Between the wall of a small tracked robot and its front wheel we need a distance piece, 8,000 a year.

Datum is the wall's outer face. The wall is 1.9 mm aluminium with a horizontal slot of 10 x 3.4 mm, through which the axle passes; the part may sit anywhere along it. The axle's shank is 4 mm in diameter, with two flats 3.2 mm apart that run in the slot and end 1 mm outside the wall. At 15.7 mm it widens through a 45° cone to a 4.97 mm journal, and the cone must seat in this part.

The first ball bearing begins at 16 mm. Its inner ring, 6.2 mm in outside diameter, may touch the part; the outer ring turns and must not. Screw heads on the wheel circle the axis at 6.7 mm radius, from 14.2 mm outward. Two more sit fixed on the wall, centred 8.5 mm above and below the slot's middle; they are 5.6 mm in diameter and 2.4 mm high.

A nut clamps the axle with about 1,250 N. The wheel also tries to tilt the part with 0.92 N m.

The two ends want different diameters. At the bearing only 6.2 mm may be touched. At the wall the part straddles a slot and needs a broad foot.

A plain 6 mm tube would leave about 8 mm² of contact beside the slot, or 158 MPa, too near the yield of soft aluminium sheet. I make the body 9 mm in diameter, which gives about 27 mm² and 47 MPa from the clamp. The wheel's tilt adds about 39 MPa at the foot's edge, so the peak is about 86 MPa, still well below that yield. The body also passes inside the circling screw heads by 2.2 mm, and between the two on the wall with 1.2 mm to each.

The last 1 mm steps down to a 6 mm nose that can meet only the inner ring. The length is 15.7 mm, so 0.3 mm is left to the bearing when the wheel sits midway in its float.

The bore is 4.1 mm, countersunk at 90° to 4.97 mm for the axle's cone. All of this is plain lathe work in 11SMnPb30. The parted end is faced in a second chucking so that both ends are square, and zinc plating keeps off rust.

The model, in CadQuery:

```python
"""Idler spacer."""

import cadquery as cq

SHEET = 1.9  # the stock gauge nearest to 2
EDGE_BREAK = 0.3
TRACK_Y = 93
WHEEL_GAP = 17
DISC_Y = (TRACK_Y - WHEEL_GAP / 2 - SHEET, TRACK_Y + WHEEL_GAP / 2)  # inner faces of the inner and outer disc
WHEEL_OUT_Y = DISC_Y[1] + SHEET
SHELL_HALF = 66
BEARING_FLANGE_T = 0.6
BEARINGS_Y = (DISC_Y[0] - BEARING_FLANGE_T, WHEEL_OUT_Y + BEARING_FLANGE_T)
AXLE_COLLAR_D = 6
AXLE_JOURNAL_D = 4.97
AXLE_FLOAT = 0.6
SPACER_D, SPACER_BORE, SPACER_NOSE_L = 9, 4.1, 1
SPACER_L = BEARINGS_Y[0] - AXLE_FLOAT / 2 - SHELL_HALF

result = (
    cq.Workplane("XY")
    .circle(SPACER_D / 2)
    .extrude(SPACER_L - SPACER_NOSE_L)
    .edges("%CIRCLE")
    .chamfer(EDGE_BREAK)
    .faces(">Z")
    .workplane()
    .circle(AXLE_COLLAR_D / 2)
    .extrude(SPACER_NOSE_L)  # the nose touches the bearing's inner ring only
    .faces(">Z")
    .workplane()
    .cskHole(SPACER_BORE, AXLE_JOURNAL_D, 90)
)
```
